- Two pairs of flat steel ears form the hinge of a post hole digger. This part is the bearing for the inner pair and the spacer for the outer pair.
- Measured from the hinge's middle plane, the inner ears' outer faces are at 21.6 mm on each side. The ears are 2 mm thick, with 12.3 mm holes.
- The outer ears are clamped against this part's ends by an M8 bolt through its middle, tightened to 15 Nm, which gives about 9.4 kN.
- The inner ears must keep 0.5 to 1.0 mm of side play in total, however tight the bolt is.
- Each inner ear presses on it with up to 350 N while swinging through 19 degrees.
- Grit and water reach the joint, which is oiled now and then.
- 20,000 are needed a year.

The bolt's clamp load sets the wall. A 12 mm tube runs in the 12.3 mm holes. With a 1.5 mm wall its section is 49.5 mm², so 9.4 kN gives 190 MPa, under the 235 MPa yield of S235. A 1 mm wall would see 272 MPa and shorten. A 2 mm wall would leave an 8 mm bore with no clearance for the bolt; the 1.5 mm wall leaves 9 mm.

Length sets the side play. The inner ears measure 43.2 mm over their outer faces, so 44 mm leaves 0.8 mm in all.

Bearing pressure is low: 350 N on 12 × 2 mm is 15 MPa, which plain oiled steel takes at this slow swing.

The part is sawn from stock drawn tube, so only its length has to be made. Tumbling takes the burrs off the ends, which must sit flat on the ears, and zinc plating protects it from the wet.

The model, in CadQuery:

```python
"""Pivot sleeve."""

import cadquery as cq

HANDLE_D = 38
SHEET = 2
EAR_PLAY = 0.4  # on each side, between the nested ears
SOCKET_HALF = HANDLE_D / 2 + 0.6  # half the gap between the inner ears: the wooden handle's radius, with room to swell
JOGGLE = SHEET + EAR_PLAY
SLEEVE_D, SLEEVE_WALL = 12, 1.5  # tube that is clamped between the outer ears
SLEEVE_LENGTH = 2 * (SOCKET_HALF + JOGGLE)

sleeve = (
    cq.Workplane("XY")
    .circle(SLEEVE_D / 2)
    .circle(SLEEVE_D / 2 - SLEEVE_WALL)
    .extrude(SLEEVE_LENGTH / 2, both=True)
)

result = sleeve
```
